Please design the cover that closes the underside of a 250 g camera drone. The craft stands on it at the rear, so it also needs feet. Datum: floor z = 0, y aft, x left, in mm.

- Hull: sides at x = ±23, tail at y = 56, the tail wall's inner face at y = 54.47. Its lower edge runs level from the bay to (y, z) = (-31.3, 8), then through (-23, 13.5), (11.8, 13.5), (17.2, 7), then level to the tail.
- Screws: 1.4 mm, from below, into bosses ending at z = 8.6, at (±19.3, -27) and (±11, 52).
- Front: an open camera bay ends at y = -40.3. Its rear wall, at y = -37.4, comes down to z = 4.8.
- A 6 mm lens looks down at (0, -6) and ends at z = 3.8.
- Warm fins end at z = 6.6, from y = 20 to 36, and need air.
- A microSD card enters from the right at y = -5.5, z = 10 to 12.3.

Dry outdoor use. We need 100,000 a year, as light as possible.

The cover is a shallow tray with little load, so ABS, injection moulded with a 1.1 mm wall, is enough. Its underside lies at z = 5.2, which puts the inner face at 6.3, just under the fins.

Whatever needs more depth gets it locally. A blister down to z = 2.3 makes room for the lens, with a 4.5 mm window. At the front a lip drops to 3.3 and passes below the bay's rear wall; a 17 mm wide tab stands up in front of that wall. Two hollow feet at (±17.3, 40.5) reach the floor. Their 18° sides release easily from the mould.

The sides follow the hull's edge with a 0.1 mm gap, which closes down the rear slope; from y = 17.2 aft the rim bears on the hull. The right one has a 12 x 2.2 mm card slot, which needs the mould's only slide. Eleven slots, 1.8 mm wide, let air to the fins and boards. The four screw heads are sunk, with 1.2 mm of plastic under each. Their bosses are only 4.4 mm wide at the foot, with 0.6° of draft, which leaves about 0.45 mm to the cover's own walls and 0.63 mm of plastic round each head. Straight 5 mm bosses would stand 0.15 mm from those walls, which leaves a sliver of steel that would break in the mould, and the rear two would overlap the hull's tail wall by 0.03 mm; these clear it by 0.3 mm.

The part in CadQuery (millimetres):

```python
"""Belly cover."""

import math
import cadquery as cq

BELLY_WALL = 1.1
THIN_WALL = 1
DRAFT = 1
RIB_DRAFT = 0.6  # the screws' bosses and their heads' recesses
SEAM = 0.1  # gap between shells where they don't bear
CLEAR = 1.6
RECESS = 3.1
SEAT = 1.2  # plastic under a screw's head
FLANK = 23.3  # the hull's half width at its upper edge, REAR_SEAM_Z
BAY_Y, TAIL_Y = -40.3, 56
BELLY_Z = 5.2
HULL_Z = 7
REAR_SEAM_Z = 21.6
TAIL_R = 3.5
PANEL_SEAM = [(-31.3, 8), (-23, 13.5), (11.8, 13.5), (17.2, HULL_Z)]  # y, z of the belly cover's raised side
ROOM = 21.9  # half width inside the hull
BELLY_BEVEL = 3
LIP_Z, LIP_L, LIP_RAMP = 3.3, 3, 4.5  # the bay's lower lip
LIP_TAB, LIP_TAB_Z = 17, 5  # the tab that stands on it: width and top
VENT_PITCH, VENT_W = 5.3, 1.8
VENTS = [(0, 13, 37), (1, 11, 37), (2, 7, 33), (3, 4, 27), (2, -23, -3), (3, -23, -1)]  # column, from y, to y
FOOT, FOOT_SIZE, FOOT_SLOPE = (17.3, 40.5), (7.4, 11), 18
BLISTER, BLISTER_Z = (6.5, -16.5, 5), 2.3  # under the lens: half width, from y, to y
BELLY_SCREWS, BELLY_SCREW_Z = [(19.3, -27), (11, 52)], 7.4
VIDEO_BOARD, VIDEO_Z = (16.5, -24, 46, 0.8), 12.8  # its parts hang below it
FLOW_AT = (0, -6)
CARD_Y = -5.5
CARD_SLOT = (12, 2.2)


def tan(degrees):
    return math.tan(math.radians(degrees))


def both(places):
    """Places on the left side, and the same on the right."""
    return [(side * x, y) for x, y in places for side in (1, -1)]


def pad(at, w, l, r, z0, z1, slope):
    """A rounded rectangle at z0, narrowing toward z1 by slope degrees."""
    plan = cq.Sketch().rect(w, l).vertices().fillet(r)
    return cq.Workplane("XY", origin=(*at, z0)).placeSketch(plan).extrude(z1 - z0, taper=slope)


def post(at, z0, z1, d, slope=RIB_DRAFT):
    """A round boss or hole of diameter d at z0, narrowing toward z1."""
    length = abs(z1 - z0)
    base, way = cq.Vector(*at, z0), cq.Vector(0, 0, z1 - z0)
    if slope:
        solid = cq.Solid.makeCone(d / 2, d / 2 - length * tan(slope), length, base, way)
    else:
        solid = cq.Solid.makeCylinder(d / 2, length, base, way)
    return cq.Workplane(obj=solid)


def flank_prism(z0, z1, inset=0):
    """A piece with the hull's sides, which narrow downward from REAR_SEAM_Z."""
    y0 = BAY_Y - 3 * inset
    inward = inset + (REAR_SEAM_Z - z1) * tan(DRAFT)
    plan = (
        cq.Sketch()
        .rect(2 * (FLANK - inward), TAIL_Y - y0 - 2 * inward)
        .vertices(">Y")
        .fillet(TAIL_R - inward)
    )
    return cq.Workplane("XY", origin=(0, (y0 + TAIL_Y) / 2, z1)).placeSketch(plan).extrude(z0 - z1, taper=DRAFT)


def under_panel(gap=0):
    """All that lies below the seam between hull and belly cover."""
    seam = [(y, z - gap * (z > HULL_Z)) for y, z in PANEL_SEAM]
    profile = [(-45, -5), (-45, PANEL_SEAM[0][1] - gap), *seam, (75, HULL_Z), (75, -5)]
    return cq.Workplane("YZ").polyline(profile).close().extrude(60, both=True)


def belly_body(inset=0):
    """The belly cover's outer form with its lip, feet and blister; with inset, the room inside."""
    def section(y, z):
        half = [
            (FLANK - BELLY_BEVEL - inset / 3, z + inset),
            (FLANK + 1, HULL_Z - 0.6 + (HULL_Z - 0.6 - z) / 2 + 1.3 * inset),
            (FLANK + 1, 20),
        ]
        corners = [*half, *[(-x, h) for x, h in reversed(half)]]
        return cq.Wire.makePolygon([cq.Vector(x, y, h) for x, h in corners], close=True)

    rows = [
        (BAY_Y - 5, LIP_Z),
        (BAY_Y + LIP_L - inset / 4, LIP_Z),
        (BAY_Y + LIP_L + LIP_RAMP - inset / 4, BELLY_Z),
        (TAIL_Y + 2, BELLY_Z),
    ]
    body = cq.Workplane(obj=cq.Solid.makeLoft([section(*row) for row in rows], True))
    body = body.intersect(flank_prism(0, 18, inset))

    w, l = FOOT_SIZE
    inward = inset * 1.1
    for at in both([FOOT]):
        body = body.union(
            pad(at, w - 2 * inward, l - 2 * inward, 3.5 - inward, BELLY_Z + 1 + inset / 2, inset, FOOT_SLOPE)
        )

    x, y0, y1 = BLISTER
    inward = inset - 0.14
    return body.union(
        pad(
            (0, (y0 + y1) / 2),
            2 * (x - inward),
            y1 - y0 - 2 * inward,
            1.5 - inward,
            BELLY_Z + 2,
            BLISTER_Z + inset,
            4,
        )
    )


def card_slot(reach=FLANK):
    """For the memory card, on the right side"""
    z = VIDEO_Z - VIDEO_BOARD[3] + 0.25
    return (
        cq.Workplane("YZ", origin=(-reach, CARD_Y, z - CARD_SLOT[1] / 2))
        .rect(*CARD_SLOT)
        .extrude(reach + 0.5 - ROOM)
        .edges("|X")
        .fillet(0.5)
    )


cover = belly_body().cut(belly_body(BELLY_WALL)).intersect(under_panel(SEAM))
cover = cover.union(
    cq.Workplane("XY", origin=(0, BAY_Y + 0.35, LIP_Z + 0.5))
    .box(LIP_TAB, THIN_WALL, LIP_TAB_Z - LIP_Z - 0.5, centered=(True, False, False))
)
cover = cover.cut(card_slot())

inside = belly_body(0.5)
for at in both(BELLY_SCREWS):
    # slim, to leave the mould enough steel beside the walls
    boss = post(at, BELLY_Z + 0.6, BELLY_SCREW_Z + SEAT, RECESS + 1.3).intersect(inside)
    cover = (
        cover.union(boss)
        .cut(post(at, BELLY_SCREW_Z, BELLY_SCREW_Z - 12, RECESS, -RIB_DRAFT))
        .cut(post(at, BELLY_SCREW_Z - 0.5, BELLY_SCREW_Z + SEAT + 0.5, CLEAR, 0))
    )

for column, y0, y1 in VENTS:
    places = {(side * column * VENT_PITCH, (y0 + y1) / 2) for side in (1, -1)}
    cover = cover.cut(
        cq.Workplane("XY", origin=(0, 0, BELLY_Z - 0.5))
        .pushPoints(list(places))
        .slot2D(y1 - y0, VENT_W, 90)
        .extrude(2)
    )
cover = cover.cut(post(FLOW_AT, 0, BELLY_Z, 4.5, 0))  # the lens's window

result = cover
```
